A crop-spraying drone needs a tank for 10 litres, 1,000 a year. Heights are above ground, other sizes from the machine's centre. It hangs between four leg clamps, whose faces are centred 153 mm to each side, 65 mm fore and aft and 300 mm up, leaning inward by 19° towards the top. Each takes two M5 screws 40 mm apart. Batteries stand on four M5 points, 140 x 180 mm, at 329 mm. A pump hangs from four, 96 x 28 mm, centred 34 mm behind the middle at 200 mm. A radar bracket needs two, 48 mm apart, on the front at 246 mm. The filler cap fits a 106 mm thread root with four starts of 20 mm lead; the outlet cap fits 40 mm with 4 mm lead. A rubber tether ring, 112 mm in bore and 9 mm high, is stretched over the filler neck's foot, under the thread. A hard landing loads the clamps with about 460 N in all, at worst on one side. It must drain by gravity, fill from a bucket and never leak at a screw. We can't run unscrewing cores.

HDPE resists farm chemicals. At 1,000 a year a rotational mould is far cheaper than a blow mould, and it can form the wall round threaded inserts.

There are 24 blind brass M5 inserts: 18 for the neighbours and six spares. The 3 mm wall runs unbroken behind each one, so no screw reaches the liquid. A landing on one side gives its four clamp inserts about 460 / 4 = 115 N each.

The flanks lean 19° to lie flat on the clamps. Under the belly a sump drops 48 mm below the pump's mounting floor, with the outlet at its lowest point. The front has an arched recess for the radar.

Both necks are moulded on with their threads. The thread ribs are interrupted and shallow, but the warm necks don't shrink enough to free them: at about 3% they draw in by 1.6 mm at the filler, where the ribs stand 2.2 mm, and by 0.6 mm at the outlet, where they stand 1.5 mm. So the mould has a two-part thread ring round each neck, which opens sideways. Nothing has to unscrew. The filler's ring opens to left and right. Square rib ends beside its seam would catch it by 2.0 mm, so those ends are sloped, with 1° of draft; this takes about 7 mm off each rib's 44 mm crest. The outlet's ring opens fore and aft, in line with the gap in its single rib, so the square ends there come free. That rib crosses the ring's seam, but its 4 mm lead catches by only 0.02 mm, which the shrinkage frees. The filler leans 6° forward with 6.5° of draft, so it still draws upward. Its mouth is routed to 91 mm for a bucket.

The part in CadQuery (millimetres):

```python
"""Tank."""

import math
import cadquery as cq

LEG_LEAN = 19
LEG_Y = 65
SKID_X = 267
FOOT_D = 35
SKID_Z = FOOT_D / 2
CLAMP_AT = 304
CLAMP_BACK = 15.5
CLAMP_HOLE_Y = 20
TANK_WALL = 3
INSERT_D = 7
INSERT_FLATS = 8
INSERT_L = 9
TANK_FLOOR, TANK_BELT, TANK_DECK, TANK_SHOULDER, SUMP_Z = 200, 256, 329, 344, 152
TANK_HALF = SKID_X - (TANK_BELT - SKID_Z) * math.tan(math.radians(LEG_LEAN)) - CLAMP_BACK / math.cos(math.radians(LEG_LEAN))
NOSE_R, NOSE_SPLAY, NOSE_BLEND, TANK_BACK = 68, 16, 20, 150
KEEL_Z, KEEL_H, KEEL_SECTIONS = 255, 117, [(-300, 115), (40, 50)]  # nose and sump are oval across: middle, half height, and half widths along y
NOSE_FACE, RECESS_HALF, RECESS_TOP, RECESS_R, RECESS_FLARE, RECESS_RISE = -190, 57, 268, 38, 45, 18
NECK_Y, NECK_Z, NECK_TILT, NECK_D, NECK_H, NECK_BORE = -226, 336, 6, 106, 31, 91
NECK_DRAFT, NECK_SHOULDER = NECK_TILT + 0.5, 1.5  # with this draft the leaning neck draws upward
OUTLET_Y = -72
OUTLET_L = 22
OUTLET_D = 40
OUTLET_BORE = 25
NECK_LEAD, OUTLET_LEAD, THREAD_CREST, THREAD_FLANK, CAP_LUGS, LUG_GAP = 20, 4, 1, 30, 4, 44  # the gap between a neck's ribs is in degrees
FILLER_THREAD, OUTLET_THREAD = (NECK_D, 2.2, 0.6, NECK_LEAD, 4, 18), (OUTLET_D, 1.5, 0.4, OUTLET_LEAD, 1, 12)
PLATE_SCREWS = [(x, y) for x in (-70, 70) for y in (-90, 90)]
PUMP_PLATE_SCREWS = [(x, y) for x in (-48, 48) for y in (20, 48)]
BRACKET_SCREWS = [(-24, 246), (24, 246)]
X_DIR, Y_DIR, Z_DIR = (1, 0, 0), (0, 1, 0), (0, 0, 1)


def slope(degrees):
    return math.tan(math.radians(degrees))


def outline(points):
    """A flat polygon."""
    return cq.Face.makeFromWires(cq.Wire.makePolygon([cq.Vector(*p) for p in points], close=True))


def both_sides(half):
    return [*half, *[(-x, y) for x, y in reversed(half)]]


def helical(section, pitch, turns):
    """A section of (radius, height), swept right-handed about z."""
    r, z = section[0]
    wire = cq.Wire.makePolygon([cq.Vector(x, 0, y) for x, y in section], close=True)
    helix = cq.Wire.makeHelix(pitch, turns * pitch, r, cq.Vector(0, 0, z))
    return cq.Solid.sweep(wire, [], helix, True, True)


def inset(points, by):
    """An anticlockwise polygon with every side moved inward."""
    moved = []
    for a, b, c in zip(points[-1:] + points, points, points[1:] + points[:1]):
        u = (cq.Vector(*b) - cq.Vector(*a)).normalized()
        v = (cq.Vector(*c) - cq.Vector(*b)).normalized()
        step = by / (1 + u.dot(v))
        moved.append((b[0] - (u.y + v.y) * step, b[1] + (u.x + v.x) * step))
    return moved


def faceted(points, levels):
    """A solid of flat facets: the polygon at each (height, inset)."""
    rings = [[(x, y, z) for x, y in inset(points, by)] for z, by in levels]
    faces = [outline(r) for r in (rings[0], rings[-1])]
    faces += [outline([a[k - 1], a[k], b[k], b[k - 1]]) for a, b in zip(rings, rings[1:]) for k in range(len(a))]
    return cq.Solid.makeSolid(cq.Shell.makeShell(faces))


def polar(r, degrees):
    return (r * math.cos(math.radians(degrees)), r * math.sin(math.radians(degrees)))


LEGS = [
    cq.Location((0, 0, 0), Z_DIR, side) * cq.Location((SKID_X, y, SKID_Z), Y_DIR, -LEG_LEAN)
    for side in (0, 180)
    for y in (-LEG_Y, LEG_Y)
]
NECK = cq.Location((0, NECK_Y, NECK_Z), X_DIR, NECK_TILT)
SPOUT = cq.Location((0, OUTLET_Y, SUMP_Z), X_DIR, 180)
CLAMP_SEATS = [leg * cq.Location((-CLAMP_BACK, y, CLAMP_AT), Y_DIR, 90) for leg in LEGS for y in (-CLAMP_HOLE_Y, CLAMP_HOLE_Y)]
DECK_SEATS = [cq.Location((x, y, TANK_DECK)) for x, y in PLATE_SCREWS]
FLOOR_SEATS = [cq.Location((x, y, TANK_FLOOR), X_DIR, 180) for x, y in PUMP_PLATE_SCREWS]
NOSE_SEATS = [cq.Location((x, NOSE_FACE, z), X_DIR, 90) for x, z in BRACKET_SCREWS]
SPARE_SEATS = [cq.Location((x, y, TANK_SHOULDER)) for x in (-123, 123) for y in (-LEG_Y, LEG_Y)]
SPARE_SEATS += [cq.Location((x, NOSE_FACE, 196), X_DIR, 90) for x in (-47, 47)]
TANK_SEATS = CLAMP_SEATS + DECK_SEATS + FLOOR_SEATS + NOSE_SEATS + SPARE_SEATS


def creases(solid):
    """The edges at which two faces meet at an angle."""
    def is_crease(edge):
        middle = edge.positionAt(0.5)
        n = [face.normalAt(middle) for face in edge.ancestors(solid, "Face").Faces()]
        return len(n) == 2 and n[0].getAngle(n[1]) > math.radians(5)

    return [edge for edge in solid.Edges() if is_crease(edge)]


def softened(solid, radius, grow):
    body = cq.Workplane(obj=solid.fillet(radius, solid.Edges()).Solids()[0])
    if grow:
        # shelling leaves the old skin and the new one: keep the new one
        skins = sorted(body.shell(grow).val().Shells(), key=lambda s: s.Area())
        body = cq.Workplane(obj=cq.Solid.makeSolid(skins[-1] if grow > 0 else skins[0]))
    return body


def blended(body, radius):
    """Rounds every crease that a cut or a union has left."""
    solid = body.solids().val()
    return cq.Workplane(obj=solid.fillet(radius, creases(solid)).Solids()[0])


def prism(points, plane, radius, grow):
    """A rounded outline, drawn right through the tank."""
    face = outline(points)
    wire = face.fillet2D(radius, face.Vertices()).outerWire()
    if grow:
        wire = wire.offset2D(grow)[0]
    return cq.Workplane(plane).workplane(offset=-350).placeSketch(cq.Sketch().face(wire)).extrude(700)


def tank_nose(depth):
    """Round under the filler, the nose widens toward the flanks, and runs on under the belly as the sump."""
    r = NOSE_R - depth
    x, y = polar(r, -NOSE_SPLAY)
    wide = x + (280 - y) * slope(NOSE_SPLAY)
    (front, front_half), (tail, tail_half) = KEEL_SECTIONS
    keel = (
        cq.Workplane(cq.Plane((0, front, KEEL_Z), (0, 0, 1), (0, 1, 0)))
        .ellipse(KEEL_H - depth, front_half - depth)
        .workplane(offset=tail - front)
        .ellipse(KEEL_H - depth, tail_half - depth)
        .loft(ruled=True)
    )
    plan = (
        cq.Workplane("XY", origin=(0, NECK_Y, 0))
        .moveTo(-x, y)
        .threePointArc((0, -r), (x, y))
        .lineTo(wide, 280)
        .lineTo(-wide, 280)
        .close()
        .extrude(400)
    )
    nose = keel.intersect(plan)
    rim = [edge for edge in creases(nose.solids().val()) if edge.positionAt(0.5).y < tail - 1]
    nose = nose.newObject(rim).fillet(30 - depth)
    side = [(-330, 198), (-108, SUMP_Z), (-34, SUMP_Z), (26, 228), (-90, TANK_DECK + 8), (-330, TANK_DECK + 8)]
    return blended(nose.intersect(prism(side, "YZ", 24, -depth)), 18 - depth)


def radar_recess(depth):
    """An arch with a flat back, which flares toward the front."""
    sections = []
    for ahead in (-depth, 115):
        wider, higher = (ahead * slope(a) + depth / math.cos(math.radians(a)) for a in (RECESS_FLARE, RECESS_RISE))
        face = outline(both_sides([(RECESS_HALF + wider, 60), (RECESS_HALF + wider, RECESS_TOP + higher)]))
        arch = face.fillet2D(RECESS_R + wider, [v for v in face.Vertices() if v.Y > 61])
        place = cq.Location(cq.Plane.named("XZ", (0, NOSE_FACE - ahead, 0)))
        sections.append(arch.outerWire().moved(place))
    recess = cq.Workplane(obj=cq.Solid.makeLoft(sections, True))
    return recess.faces(">Y").edges("not <Z").fillet(10 + depth)


def neck_form(thread, height, draft, depth, shoulder=0):
    """A drafted neck, which has the root diameter at its thread; a shoulder under the thread makes its foot wider."""
    def side(z, wider=0):
        return (thread[0] / 2 + wider - depth - (z - thread[-1]) * slope(draft), z)

    step = thread[-1] - 4.5 - depth / 3
    points = [(0, -20), side(-20, shoulder)]
    if shoulder:
        points += [side(step - 2 * shoulder, shoulder), side(step)]
    points += [side(height - depth), (0, height - depth)]
    return (
        cq.Workplane("XZ")
        .polyline(points)
        .close()
        .revolve(360, (0, 0, 0), (0, 1, 0))
        .edges(">Z")
        .fillet(4 - depth)
        .solids()
        .val()
    )


def thread_rib(foot, crest, lead, seat, degrees):
    """A rib that stands from one radius to another. Its middle passes +y at the height seat, soon after it begins."""
    half, before = THREAD_CREST / 2 + abs(crest - foot) * slope(THREAD_FLANK), (360 / CAP_LUGS - LUG_GAP) / 2
    z = seat - lead * before / 360
    section = [(foot, z - half), (crest, z - THREAD_CREST / 2), (crest, z + THREAD_CREST / 2), (foot, z + half)]
    return helical(section, lead, degrees / 360).rotate(cq.Vector(0, 0, 0), cq.Vector(0, 0, 1), 90 - before)


def neck_thread(d, depth, play, lead, starts, seat):
    """One rib for each start, with a gap before the next. The mould's two-part thread ring opens along x, but along y from the gap of a single rib."""
    rib = thread_rib(d / 2 - 0.7, d / 2 + depth, lead, seat, 360 / starts - LUG_GAP)
    ribs = [rib.rotate(cq.Vector(0, 0, 0), cq.Vector(0, 0, 1), 360 * k / starts + 45) for k in range(starts)]
    if starts == 1:
        return ribs
    # the ends beside the ring's seam are sloped, as square ones would hold the ring
    wide = polar(d / 2 - 0.7, LUG_GAP / 2)[0]
    narrow = wide - d * slope(1)
    way_out = (
        cq.Workplane("XY")
        .polyline([(d, -narrow), (d, narrow), (0, wide), (-d, narrow), (-d, -narrow), (0, -wide)])
        .close()
        .extrude(2 * seat)
    )
    return [cq.Workplane(obj=rib).intersect(way_out).solids().val() for rib in ribs]


def tank_form(depth):
    """The tank's shape at a depth under its skin."""
    belt = both_sides([(40, -188), (TANK_HALF, -106), (TANK_HALF, 104), (105, TANK_BACK)])
    hull = faceted(belt, [(TANK_FLOOR, 86), (242, 6), (TANK_BELT, 0), (390, (390 - TANK_BELT) * slope(LEG_LEAN))])
    bay = both_sides([(101, TANK_DECK), (112, TANK_SHOULDER), (200, TANK_SHOULDER), (200, 420)])
    waist_foot = outline([(143, -15, 272), (223, -47, 272), (223, 47, 272), (143, 15, 272)])
    waist = softened(cq.Solid.extrudeLinear(waist_foot, cq.Vector(-24, 0, 98)), 6, depth)
    form = blended(softened(hull, 10, -depth).union(tank_nose(depth)), NOSE_BLEND + depth)
    form = blended(form.cut(radar_recess(depth)), 8 - depth)
    form = blended(form.cut(prism(bay, "XZ", 10, depth)), 8 - depth)
    form = blended(form.cut(waist).cut(waist.rotate((0, 0, 0), (0, 0, 1), 180)), 5 - depth)
    necks = [
        neck_form(FILLER_THREAD, NECK_H, NECK_DRAFT, depth, NECK_SHOULDER).moved(NECK),
        neck_form(OUTLET_THREAD, OUTLET_L, 1, depth).moved(SPOUT),
    ]
    return blended(form.union(cq.Workplane().newObject(necks)), 2 + depth)


def insert_form():
    """The outside of a blind insert: a round neck flush with the wall, and behind it a hexagon that can neither turn nor pull out."""
    return (
        cq.Workplane("XY", origin=(0, 0, -INSERT_L))
        .polygon(6, 2 * INSERT_FLATS / math.sqrt(3))
        .extrude(INSERT_L - TANK_WALL)
        .union(cq.Workplane("XY", origin=(0, 0, -TANK_WALL)).circle(INSERT_D / 2).extrude(TANK_WALL))
        .solids()
        .val()
    )


def tank_inside():
    """The room for the liquid: the wall runs on unbroken over each insert."""
    across = INSERT_FLATS + 2 * TANK_WALL
    flare = (across + 4.5) / 2
    dome = (
        cq.Workplane("XY", origin=(0, 0, -INSERT_L - TANK_WALL))
        .polygon(6, 2 * across / math.sqrt(3))
        .extrude(INSERT_L + TANK_WALL)
        .faces("<Z")
        .edges()
        .fillet(3.5)
        .union(cq.Workplane(obj=cq.Solid.makeCone(flare, flare - 3, 3, cq.Vector(0, 0, -2), cq.Vector(0, 0, -1))))
        .solids()
        .val()
    )
    return tank_form(TANK_WALL).cut(cq.Workplane().newObject([dome.moved(seat) for seat in TANK_SEATS]))


def tank_outside():
    threads = [rib.moved(place) for place, sizes in ((NECK, FILLER_THREAD), (SPOUT, OUTLET_THREAD)) for rib in neck_thread(*sizes)]
    return (
        tank_form(0)
        .union(cq.Workplane().newObject(threads))
        .cut(cq.Workplane().newObject([insert_form().moved(seat) for seat in TANK_SEATS]))
    )


outside, inside = tank_outside(), tank_inside()
neck_bore = cq.Solid.makeCylinder(NECK_BORE / 2, 5, cq.Vector(0, 0, NECK_H - 5)).moved(NECK)
outlet_bore = cq.Solid.makeCylinder(OUTLET_BORE / 2, 5, cq.Vector(0, 0, OUTLET_L - 5)).moved(SPOUT)

result = outside.cut(inside).cut(cq.Workplane(obj=neck_bore)).cut(cq.Workplane(obj=outlet_bore))
```
